The brush head of a washing robot hangs on two hinge pins and comes off them without tools. This bush is the bearing at each pin. 600 a year.

- Pin: stainless, 9.95 mm, with a 22 mm collar at its root. A spring clip crosses the pin with its near side about 8.8 mm from the collar.
- Lug on the head: aluminium, 5 mm thick, with an 18.2 mm hole. A 10.6 mm slot runs from the hole to the lug's edge, so the lug can slide off the pin once the bush is out.
- The lug needs 0.75 mm of side play on each face.
- Motion: 11 degrees in all, slow and frequent, under about 100 N.
- Water and grit; nobody will grease it.
- It is pulled out by hand, from the clip's side.

Slow swinging in water without grease suits acetal, which runs dry on stainless steel and doesn't corrode against the aluminium lug. It is turned, reamed and parted off the bar.

The barrel is 18 mm across and fills the lug's hole, so the pin can't reach the slot. Pulled out, it leaves the pin loose in the hole, and the 10.6 mm slot passes over it. The barrel is 6.5 mm long: the lug's 5 mm and 0.75 mm of play on each side. A flange of 24 × 2 mm keeps the lug on and gives the fingers an edge to pull. The whole length of 8.5 mm fits between collar and clip.

The bore is 10.1 mm, a free fit on the pin. Under 100 N it is pressed with 100 / (10 × 8.5) = 1.2 MPa, which is light for acetal. A 1 mm chamfer leads the barrel into the lug.

The part in build123d (millimetres):

```python
"""Pivot bush. With both clips and bushes pulled, the head draws off forward."""

from math import hypot
from build123d import *

PLATE = 5
PIN_D = 10
BUSH_D = 18
BUSH_FLANGE = (24, 2)
LUG_PLAY = 0.75


def shape_of(plane, corners, radius=0):
    """A sketch with straight sides and rounded corners."""
    if sum(a[0] * b[1] - b[0] * a[1] for a, b in zip(corners, corners[1:] + corners[:1])) < 0:
        corners = corners[::-1]
    with BuildSketch(plane) as sketch:
        Polygon(*corners, align=None)
        if radius:
            fillet(sketch.vertices(), radius)
    return sketch.sketch


def stepped(z, *steps, edge=0.5, inside=False):
    """The (radius, z) corners of a turned outline from its (diameter, length) steps, with every edge chamfered."""
    way, corners = -1 if inside else 1, []
    radii = [None, *(step[0] / 2 for step in steps), None]
    for k, (d, length, *own) in enumerate(steps):
        first, last = (min(own[0] if own else edge, 9 if other is None else max(way * (d / 2 - other), 0)) for other in (radii[k], radii[k + 2]))
        for corner in ((d / 2 - way * first, z), (d / 2, z + first), (d / 2, z + length - last), (d / 2 - way * last, z + length)):
            if not corners or hypot(corner[0] - corners[-1][0], corner[1] - corners[-1][1]) > 1e-6:
                corners.append(corner)
        z += length
    return corners


def spin(outline, bore=None):
    """Revolves an outline about z, less its bore."""
    for corners, mode in ((outline, Mode.ADD), (bore, Mode.SUBTRACT)):
        if corners:
            revolve(shape_of(Plane.XZ, [(0, corners[0][1]), *(c for c in corners if c[0]), (0, corners[-1][1])]), Axis.Z, mode=mode)


BUSH_L = PLATE + 2 * LUG_PLAY
PIVOT_BUSH = stepped(0, (BUSH_D, BUSH_L, 1), BUSH_FLANGE), stepped(0, (PIN_D + 0.1, BUSH_L + BUSH_FLANGE[1]), inside=True)

with BuildPart() as p:
    spin(*PIVOT_BUSH)

result = p.part
```
